- Joins a robot's elbow joint to the roll joint of its forearm. 400 a year, coolant outside.
- Datum: elbow axis, at the middle of a fork 194 mm wide inside.
- One side: reducer drum, 112 across, seats 70.5 from the middle; twelve M5 screws on a 96 circle, a 5 mm dowel on it.
- Other side: bearing 95 × 120 × 13 with seal 12 wide outside it; cables enter through them.
- Roll axis: 50 above, pointing forward. Reducer drum, 74 across, seats 110 ahead; twelve M3 on a 62 circle, a 3 mm dowel on it. Seal 100 × 115 × 9; the forearm begins 159 ahead.
- Roll motor: 60 frame, its shaft 7 below the elbow axis and belted to the reducer, on a plate whose front face is 82 ahead; M4 at ±43 across, 8 and 44 up. It goes in from behind.
- Fork buffers near radius 117 limit the swing to 69 degrees down and 205 up.
- Elbow torque: 260 N m peak.
- A crossbar for the cables spans the back inside, on two M4 at ±67 across. Accessories take four M4 on top, at ±24 across, 84 and 119 ahead.

Two axes at right angles, a motor and a cable way in one closed body make a hollow shape that only a core forms cheaply at this volume. It is sand cast in A356 with 5 mm walls and milled on its seats.

The sides are cut to 190 mm, so 2 mm stays free at each cheek of the fork. The elbow reducer bolts to an inner web, 10 mm thick under the screw heads. Twelve M5 at about 6 kN each, which the casting bears under their heads, and a friction of 0.15 hold 12 × 6,000 × 0.15 × 0.048 = 518 N m, about twice the peak.

A bulkhead, 9 mm under its screws, carries the roll reducer. Four posts behind it hold the motor plate. The neck ends 157 ahead, 2 mm short of the forearm.

The back is open on a face that leans 20 degrees, so motor and screws go in from there; a cap closes it. A cast block 39 × 22 mm on one side meets the buffers.

The model, in CadQuery:

```python
"""Elbow housing. The origin is the brief's datum, and ahead is -x; J3 is the elbow axis, J4 the roll axis."""

import math
import cadquery as cq

ELBOW_OFFSET = 50
DRAFT = math.tan(math.radians(1.5))  # the links part at y = 0 and are drawn along y; the covers part at their seats
STOCK, STEEP_STOCK = 2.5, 4  # machining allowance; on wide faces that stand square to the parting, it holds their draft
CAST_EDGE, CAST_ROOT = 2, 3  # radii on the edges of lugs and bosses, and round their roots
LEVEL = cq.Plane((0, 0, 0), (1, 0, 0), (0, -1, 0))  # rows follow x and span z


def section(s, lo, hi, half, n, m, slope):
    """The outline at s: lo to hi in the parting, half to each side of it; n and m say how full it is each way."""
    centre, a, spans = (lo + hi) / 2, (hi - lo) / 2, 16
    lean = min(slope * half, 0.6 * a)
    turns = [math.pi / 2 * (1 - math.cos(math.pi * k / 200)) / 2 for k in range(201)]
    quarter = []
    for k, t in enumerate(turns):
        r = math.sin(t) ** (2 / m)
        quarter.append(((a - lean * r) * max(math.cos(t), 0) ** (2 / n) * (k < 200), half * r))
    steps = [(q[0] - p[0], q[1] - p[1]) for p, q in zip(quarter, quarter[1:])]
    bends = [abs(math.atan2(-v[0], v[1]) - math.atan2(-u[0], u[1])) for u, v in zip(steps[:1] + steps, steps)]
    run = [0]
    for u, b in zip(steps, bends):
        run.append(run[-1] + math.hypot(*u) + 0.12 * (a + half) * b)
    side = [quarter[0]]
    for k in range(1, spans // 2):
        d = run[-1] * k / (spans // 2)
        i = sum(r <= d for r in run) - 1
        side.append(tuple(p + (q - p) * (d - run[i]) / (run[i + 1] - run[i]) for p, q in zip(quarter[i], quarter[i + 1])))
    points = [*side, (0, half), *((-u, v) for u, v in side[::-1])]
    first = math.dist(side[0], side[1])
    halves = []
    for way in (1, -1):
        ends = [cq.Vector(0, -lean, k * way * half).normalized() * first for k in (1, -1)]
        halves.append(cq.Edge.makeSpline([cq.Vector(s, centre + u, way * v) for u, v in points], ends, parameters=list(range(spans + 1)), scale=False))
    return cq.Wire.assembleEdges(halves)


def even(rows, count):
    """Rows at even steps, on curves that pass through the given ones and never overshoot them."""
    steps = [math.hypot(b[0] - a[0], max(abs(v - u) for u, v in zip(a[1:4], b[1:4]))) for a, b in zip(rows, rows[1:])]
    rates = [[(v - u) / h for u, v in zip(a, b)] for a, b, h in zip(rows, rows[1:], steps)]
    slopes = [rates[0], *([2 * p * q / (p + q) if p * q > 0 else 0 for p, q in zip(a, b)] for a, b in zip(rates, rates[1:])), rates[-1]]
    out = []
    for i in range(count):
        s, k = i * sum(steps) / (count - 1), 0
        while k < len(steps) - 1 and s > steps[k]:
            s, k = s - steps[k], k + 1
        t, h = s / steps[k], steps[k]
        out.append([(1 + 2 * t) * (1 - t) ** 2 * a + t * (1 - t) ** 2 * h * p + t * t * (3 - 2 * t) * b + t * t * (t - 1) * h * q
                    for a, b, p, q in zip(rows[k], rows[k + 1], slopes[k], slopes[k + 1])])
    return out


def body(rows, at, count=20):
    """A smooth, drafted solid through rows (s, lo, hi, half, n, m)."""
    rows = even(rows, count)
    near = [(rows[max(k - 1, 0)], rows[min(k + 1, count - 1)]) for k in range(count)]
    steep = [min(math.hypot(1, max(abs(b[1] - a[1]), abs(b[2] - a[2])) / (b[0] - a[0])), 4) for a, b in near]
    return cq.Workplane(obj=cq.Solid.makeLoft([section(*row, DRAFT * k).moved(at.location) for row, k in zip(rows, steep)]))


def hollow(rows, wall):
    """The rows of the room inside: each moved in by the wall, square to the skin."""
    out = []
    for k, row in enumerate(rows):
        a, b = rows[max(k - 1, 0)], rows[min(k + 1, len(rows) - 1)]
        lo, hi, half = (wall * math.hypot(1, (b[i] - a[i]) / (b[0] - a[0])) for i in (1, 2, 3))
        out.append((row[0], row[1] + lo, row[2] - hi, row[3] - half, *row[4:]))
    return out


def lug(points, half, edge):
    """A drafted block astride the parting, with rounded edges and the side outline points (x, z)."""
    near = cq.Workplane("XZ").polyline(points).close().extrude(half, taper=1.5)
    return near.edges("not >Y").fillet(edge).mirror("XZ", union=True)


def blend(part, bosses, radius):
    """Joins the bosses to the part, with a fillet round their roots."""
    old = cq.Compound.makeCompound(part.edges().vals() + bosses.edges().vals())

    def is_root(edge):
        return cq.Vertex.makeVertex(*edge.positionAt(0.5).toTuple()).distance(old) > 0.01

    return part.union(bosses).edges().filter(is_root).fillet(radius)


def peg(side, d, low, high, at=(0, 0), draft=0.0):
    """A round boss or core along a side's normal, d across at high and wider below by its draft."""
    foot = cq.Plane(side.toWorldCoords((*at, low)), side.yDir * -1, side.zDir)
    if draft:
        return cq.Workplane(obj=cq.Solid.makeCone(d / 2 + draft * (high - low), d / 2, high - low).moved(foot.location))
    return cq.Workplane(foot).circle(d / 2).extrude(high - low)


def pad(side, size, radius, low, high, at=(0, 0), turn=0, draft=0):
    """A boss or core with rounded corners along a side's normal, of the given size at low."""
    u, v = polar(1, turn)
    foot = cq.Plane(side.toWorldCoords((*at, low)), side.xDir * u + side.yDir * v, side.zDir)
    shape = cq.Sketch().rect(*size).vertices().fillet(radius)
    return cq.Workplane(foot).placeSketch(shape).extrude(high - low, taper=draft)


def block(x0, x1, y0, y1, z0, z1):
    return cq.Workplane().box(x1 - x0, y1 - y0, z1 - z0, centered=False).translate((x0, y0, z0))


def polar(radius, angle):
    return radius * math.cos(math.radians(angle)), radius * math.sin(math.radians(angle))


def ring(pcd, count, start=0):
    return [polar(pcd / 2, start + 360 * k / count) for k in range(count)]


def corners(u, v, centre=(0, 0)):
    return [(centre[0] + a * u, centre[1] + b * v) for a, b in ((1, 1), (-1, 1), (-1, -1), (1, -1))]


def moved(points, centre):
    return [(centre[0] + u, centre[1] + v, *rest) for u, v, *rest in points]


NEAR, FAR = cq.Plane.named("XZ"), cq.Plane((0, 0, 0), (-1, 0, 0), (0, 1, 0))
TOP = cq.Plane.named("XY")
REAR, FRONT = cq.Plane.named("YZ"), cq.Plane((0, 0, 0), (0, -1, 0), (-1, 0, 0))
PITCH = {3: 0.5, 4: 0.7, 5: 0.8, 6: 1, 8: 1.25, 10: 1.5}  # ISO metric coarse
CLEAR = {3: 3.4, 4: 4.5, 5: 5.5, 6: 6.6, 8: 9, 10: 11}  # ISO 273 medium
DRILL_POINT = math.tan(math.radians(20))  # of a 140 degree drill
LEAD = 0.5  # lead-in chamfer


def leaning(elevation):
    """A side whose normal rises from +x by that angle."""
    x, z = polar(1, elevation)
    return cq.Plane((0, 0, 0), (z, 0, -x), (x, 0, z))


def turned(profile, side, points, height=0):
    """Round tools with the profile (radius, height), standing at points of a side."""
    tool = cq.Workplane("XZ").polyline(profile).close().revolve(360, (0, 0, 0), (0, 1, 0)).val()
    return cq.Workplane(obj=cq.Compound.makeCompound([tool.moved(side.location * cq.Location((u, v, height))) for u, v in points]))


def skim(side, floor, size, at=(0, 0), rise=10):
    """A face milled flat right across."""
    return cq.Workplane(side).workplane(offset=floor).center(*at).rect(*size).extrude(rise)


def bore(side, d, top, floor, at=(0, 0), seat=False):
    """A round pocket; a seat has a lead-in and is finished to IT7."""
    r = d / 2
    if seat:
        mouth = [(r, top - LEAD), (r + 2 * LEAD, top + LEAD), (0, top + LEAD)]
    else:
        mouth = [(r, top + 0.2), (0, top + 0.2)]
    return turned([(0, floor), (r, floor), *mouth], side, [at])


def holes(side, points, d, top, floor, kind="drilled"):
    """Holes that are "drilled" or "reamed" through, or "spot" faces."""
    low = floor if kind == "spot" else floor - 1
    return cq.Workplane(side).workplane(offset=low).pushPoints(points).circle(d / 2).extrude(top - floor + 1.2)


def tapped(side, points, d, top, depth):
    """Blind metric threads, drilled three pitches deeper."""
    r, core, deep = d / 2, (d - PITCH[d]) / 2, depth + 3 * PITCH[d]
    profile = [(0, -deep - core * DRILL_POINT), (core, -deep), (core, -depth), (r, -depth), (r, 0.2), (0, 0.2)]
    return turned(profile, side, points, top)


def spots(screws):
    return [screw[:2] for screw in screws]


def zero_mark(side, length, surface, at):
    """Half of a groove across a joint's seam: the halves line up when the axis stands at zero."""
    return cq.Workplane(side).workplane(offset=surface - 1).center(*at).slot2D(length, 2).extrude(3.2)


def belt_centres(pitch, teeth, driver, driven):
    b = (teeth - (driver + driven) / 2) * pitch / 4
    return b + math.sqrt(b * b - ((driven - driver) * pitch / (2 * math.pi)) ** 2 / 2)


# hat-type strain wave units: flange above z = 0, drum below
HAT_32 = {"drum": 112, "depth": 37.5, "drum_pcd": 96, "dowel": 5}  # hollow hat unit 32, 100 to 1, 137 N m, lightweight, bore 36
HAT_20 = {"flange": 17, "drum": 74, "depth": 21, "drum_pcd": 62, "dowel": 3}  # hollow hat unit 20, 80 to 1, 34 N m, lightweight, bore 21
HAT_SCREWS = 12
J4_BELT = (3, 80, 40, 44)  # HTD 3M: pitch, teeth, driver, driven
J4_SEAL = (100, 115, 9)
J3_BEARING = (95, 120, 13)  # 6819
SEAT_GRIP = 0.05  # about P7; retaining compound keeps the outer rings fast when the aluminium is hot
J3_SEAL = (95, 120, 12)
DOWEL_GRIP = 0.02  # their holes run through, and are reamed so much under size


def drum_holes(unit):
    return ring(unit["drum_pcd"], HAT_SCREWS, 15)


def dowel_at(unit, centre=(0, 0)):
    return centre[0] + unit["drum_pcd"] / 2, centre[1]


def dowel_hole(unit, side, seat, back, centre=(0, 0)):
    return holes(side, [dowel_at(unit, centre)], unit["dowel"] - DOWEL_GRIP, seat, back, "reamed")


ARM_GAP = 97
J3_SEAT = 108
J3_BLOCK_AT = 160
J3_BLOCK_R = 117
J3_BLOCK = (39, 22)
J3_MARK = -29  # height of the zero mark, from J3
ELBOW_WALL, ELBOW_HALF, DRUM_R, NECK_FACE = 5, ARM_GAP - 2, 84, 157
ELBOW_ROWS = [  # x, bottom, top, half width, fullness along z and y
    (-160, -14, 114, 64, 2, 2), (-142, -15, 114, 65, 2, 2), (-125, -20, 114, 67, 2.1, 2.1), (-110, -32, 115, 71, 2.3, 2.3), (-95, -45, 116, 75, 2.5, 2.5),
    (-75, -63, 117, 80, 2.7, 2.8), (-50, -81, 119, 85, 2.9, 3.2), (-20, -91, 121, 88, 3, 3.5), (10, -93, 121, 88, 3, 3.5), (40, -86, 115, 87, 3, 3.5),
    (60, -74, 104, 84, 3, 3.4), (78, -57, 86, 77, 2.9, 3.2), (90, -38, 66, 66, 2.7, 2.9), (98, -14, 40, 46, 2.4, 2.5), (101, 3, 21, 18, 2, 2)]
NECK = (0, ELBOW_OFFSET)
ELBOW_LUG = [(-94, -30), (-94, -56), (-70, -56), (-70, -30)]
BARS, BAR_TOP, BAR_HALF = (-119, -84), 119, 32  # accessory bars
BAR_PAD = 102  # underside of the pad under the rear bar; it runs into the bulkhead, which feeds it as it freezes
CAP_LEAN = 20
CAP_SEAT = 70
CAP_SIDE = leaning(CAP_LEAN)
CAP_SCREWS = [(-90, 0, 180), (-84, 32, 155), (-84, -32, 205), (31, 68, 62), (31, -68, -62)]
J4_FLANGE = NECK_FACE - J4_SEAL[2] - HAT_20["flange"]  # ahead of J3
BULKHEAD = J4_FLANGE - HAT_20["depth"]
BULKHEAD_BACK, J4_PLATE_FRONT = BULKHEAD - 9, 82
J4_MOTOR = (0, ELBOW_OFFSET - belt_centres(*J4_BELT))
J4_POSTS = corners(43, 18, (0, 26))
J3_OUTPUT = J3_SEAT - HAT_32["depth"]
J3_WEB, J3_PILOT = J3_OUTPUT - 10, 8
CROSSBAR_AT, CROSSBAR_SCREWS = (10, 0), [(0, 67, 90), (0, -67, -90)]  # it carries the harness across the opening under the cap


def elbow_skin(wall=0):
    if not wall:
        return body(ELBOW_ROWS, LEVEL, 26)
    rows = hollow(ELBOW_ROWS[:-3], wall) + [(x - wall, lo + wall * 0.6, hi - wall * 0.6, half - wall * 0.8, n, m) for x, lo, hi, half, n, m in ELBOW_ROWS[-3:]]
    return body(rows, LEVEL, 26)


def beyond_cap(level):
    return cq.Workplane(CAP_SIDE).workplane(offset=level).rect(300, 240).extrude(150 - level)


def elbow_outside():
    drum = peg(FAR, 2 * DRUM_R, 0, ELBOW_HALF + STOCK, draft=DRAFT).mirror("XZ", union=True)
    part = elbow_skin().union(drum).cut(beyond_cap(CAP_SEAT + STEEP_STOCK))
    part = blend(part, lug(ELBOW_LUG, 16, CAST_EDGE), CAST_EDGE)
    bars = [lug([(x - 8, 95), (x + 8, 95), (x + 8, BAR_TOP + 2.5), (x - 8, BAR_TOP + 2.5)], BAR_HALF, 2 * CAST_EDGE) for x in BARS]
    part = blend(part, bars[0].union(bars[1]), CAST_EDGE)
    stop = pad(NEAR, J3_BLOCK, 10.5, 50, ELBOW_HALF - 1, polar(J3_BLOCK_R, J3_BLOCK_AT), J3_BLOCK_AT - 90, 1.5)
    return blend(part, stop.faces("<Y").edges().fillet(CAST_EDGE), CAST_ROOT)


def elbow_room():
    room = (
        elbow_skin(ELBOW_WALL)
        .union(peg(FAR, 2 * DRUM_R - 10, 6 - ELBOW_HALF, ELBOW_HALF - 6).cut(beyond_cap(CAP_SEAT - 6)))
        .cut(block(-200, 2 - BULKHEAD_BACK, -100, 100, -100, 150))
        .cut(peg(NEAR, 126, J3_WEB - 2, 110))
        .cut(peg(FAR, 134, 64, 110))
    )
    for at in J4_POSTS:
        room = room.cut(peg(REAR, 12, -BULKHEAD, STOCK - J4_PLATE_FRONT, at, DRAFT))
    room = room.cut(block(-BULKHEAD, BARS[1] + 8, -BAR_HALF, BAR_HALF, BAR_PAD, 130))
    for u, v, way in CAP_SCREWS + moved(CROSSBAR_SCREWS, CROSSBAR_AT):
        du, dv = polar(10.5, way)
        room = room.cut(pad(CAP_SIDE, (34, 13), 6, CAP_SEAT - 14, CAP_SEAT + STEEP_STOCK, (u + du, v + dv), way))
    return (
        room.union(peg(FRONT, 46, 90, BULKHEAD_BACK + 4, J4_MOTOR))  # room ahead of the motor's pulley
        .union(peg(FRONT, 48, 90, 125, NECK))
        .union(peg(FRONT, 68, BULKHEAD + STOCK, 125, NECK))
        .union(peg(FRONT, 104, BULKHEAD + 4 + STOCK, NECK_FACE - 7, NECK))
        .union(peg(FRONT, 110, NECK_FACE - 8, NECK_FACE + 30, NECK))
        .union(peg(NEAR, 74, 50, 90))
        .union(peg(NEAR, 105, J3_OUTPUT + STOCK, ELBOW_HALF + 25, draft=DRAFT))
        .union(peg(FAR, 106, 55, ELBOW_HALF + 25, draft=DRAFT))
    )


ELBOW_CUTS = [
    skim(NEAR, ELBOW_HALF, (176, 176), rise=4),  # side
    bore(NEAR, HAT_32["drum"] + 3, ELBOW_HALF, J3_OUTPUT + J3_PILOT),  # way for the J3 reducer
    bore(NEAR, HAT_32["drum"], J3_OUTPUT + J3_PILOT, J3_OUTPUT, seat=True),  # seat of the reducer's output
    holes(NEAR, drum_holes(HAT_32), CLEAR[5], J3_OUTPUT, J3_WEB - 2),  # reducer screws
    dowel_hole(HAT_32, NEAR, J3_OUTPUT, J3_WEB - 2),
    zero_mark(NEAR, 12, 64, (3 - NECK_FACE, ELBOW_OFFSET)),
    skim(FAR, ELBOW_HALF, (176, 176), rise=4),  # side
    bore(FAR, J3_BEARING[1] - SEAT_GRIP, ELBOW_HALF, ELBOW_HALF - J3_SEAL[2] - J3_BEARING[2], seat=True),  # bearing and seal
    bore(FAR, J3_BEARING[1] - 7, ELBOW_HALF - J3_SEAL[2] - J3_BEARING[2], 63),  # shoulder of the bearing
    holes(FAR, drum_holes(HAT_32), 13, 4 - J3_WEB, -J3_WEB, "spot"),  # seats of the reducer screws
    skim(FRONT, NECK_FACE, (136, 136), NECK),  # neck
    bore(FRONT, J4_SEAL[1], NECK_FACE, NECK_FACE - J4_SEAL[2], NECK, True),  # seal seat
    bore(FRONT, 96, BULKHEAD + 8, BULKHEAD + 4, NECK),  # face of the reducer's pilot
    bore(FRONT, HAT_20["drum"], BULKHEAD + 4, BULKHEAD, NECK, True),  # reducer seat
    holes(FRONT, moved(drum_holes(HAT_20), NECK), CLEAR[3], BULKHEAD, BULKHEAD_BACK - 2),  # reducer screws
    dowel_hole(HAT_20, FRONT, BULKHEAD, BULKHEAD_BACK - 2, NECK),
    skim(CAP_SIDE, CAP_SEAT, (190, 200), (-16, 0), 6),  # cap seat
    tapped(CAP_SIDE, spots(CAP_SCREWS), 4, CAP_SEAT, 10),  # cap
    tapped(CAP_SIDE, spots(moved(CROSSBAR_SCREWS, CROSSBAR_AT)), 4, CAP_SEAT, 8),  # crossbar
    holes(REAR, moved(drum_holes(HAT_20), NECK), 8, 4 - BULKHEAD_BACK, -BULKHEAD_BACK, "spot"),  # seats of the reducer screws
    holes(REAR, J4_POSTS, 15, 4 - J4_PLATE_FRONT, -J4_PLATE_FRONT, "spot"),  # motor posts
    tapped(REAR, J4_POSTS, 4, -J4_PLATE_FRONT, 10),  # motor plate
    zero_mark(REAR, 14, 79, (3 - ELBOW_HALF, J3_MARK)),
    *(skim(TOP, BAR_TOP, (18, 70), (x, 0), 4) for x in BARS),  # accessory bars
    tapped(TOP, [(x, y) for x in BARS for y in (-24, 24)], 4, BAR_TOP, 7),  # accessories
]

part = elbow_outside().cut(elbow_room())
for tool in ELBOW_CUTS:
    part = part.cut(tool)

result = part
```
